- Behind a robot's plastic control console, this part passes a blow on the emergency stop button to a steel post: up to 300 N forward, nearly all on one hanger.
- Datum: x 0 is the inside of the console's back wall, forward positive; z 0 is the lower edge of a slot in the post; y 0 is the slot's middle.
- Post: 5 mm web from x 126 to 131; slot 20 wide and 28 high.
- Console, ABS: flat roof inside at z 15.7, with a 1.5 mm fillet to the back wall. The screen's body reaches up to z 0, and a screw boss starts at y 7.5.
- Fitting: console and rear panel come forward 8 mm high, then drop 8 mm. After that they must not pull off to the rear.
- No access for tools once fitted.
- 400 a year.

Since no tool reaches the joint, it has to hook itself as the panel drops. The hanger is a straight bar, 139 mm long, with a notch over the post's web. A nose hangs 6 mm below the slot's edge in front, and a shoulder 12 mm below it behind. Lifted by 8 mm, the nose passes the slot with 2 mm to spare below it.

The console sets the section. Between screen and roof there is room for 13.5 mm of height, and the screw boss allows a width of 12 mm. The bar is bonded under the roof, and its 2 mm top corner clears the fillet.

A blow closes 0.4 mm of play and lands on the shoulder. The push runs about 15 mm above that contact, so 300 N makes 4.4 N m, or 12 MPa in the bar.

That suits ABS, which also bonds well to the console. It is printed lying on its side, so the layers run along the bar and through the hook, and no supports are needed.

CAD program (FreeCAD, mm):

```python
"""Console hanger. Bonded into the console's top corner and hooked through a cap post, which takes a blow on the stop button or the screen.

x and z are the robot's own: the brief's datum lies at x -381, y 0, z 1030."""

import FreeCAD as App
import Part
from FreeCAD import Vector

SIDES = (-1, 1)  # right, left
RAIL = 5
WALL = 3
CONSOLE_X = -384
HOOK_DROP = 8
HINGE_X = -252
HINGE_Y = 130
POSTS = [(HINGE_X - 17, s * HINGE_Y) for s in SIDES] + [(150, s * 68) for s in SIDES]
POST_WEB_X = 19


def across_y(corners, width):
    """Extrudes a side view through corners (x, z) or (x, z, radius), centred on y 0."""
    points = [Vector(c[0], -width / 2, c[1]) for c in corners]
    solid = Part.Face(Part.makePolygon(points + points[:1])).extrude(Vector(0, width, 0))
    for radius in sorted({c[2] for c in corners if len(c) > 2}):
        middles = [Vector(c[0], 0, c[1]) for c in corners if len(c) > 2 and c[2] == radius]
        edges = [e for e in solid.Edges if any(e.CenterOfMass.distanceToPoint(m) < 1e-3 for m in middles)]
        solid = solid.makeFillet(radius, edges)
    return solid


CONSOLE_HANGER_Z, CONSOLE_HANGER_W = (1032, 1045.5), 12
HANGER_NOSE, HANGER_SHOULDER, HANGER_PLAY, HANGER_LEAD = 8, 14, 0.4, 1.5

(low, top), root, web = CONSOLE_HANGER_Z, CONSOLE_X + WALL, POSTS[0][0] + POST_WEB_X
rear, front = web - RAIL - HANGER_PLAY, web + HANGER_PLAY
heel, tip = low - HANGER_SHOULDER, low - HOOK_DROP
hanger = across_y([(root, low), (rear - 3 * HANGER_SHOULDER, low), (rear - HANGER_NOSE, heel), (rear, heel), (rear, low, 1), (front, low, 1), (front, tip + 2 * HANGER_LEAD),
                   (front + HANGER_LEAD, tip), (front + HANGER_NOSE, tip, 2), (front + HANGER_NOSE, top, 2), (root, top, 2)], CONSOLE_HANGER_W)

result = hanger
Part.show(result)
```
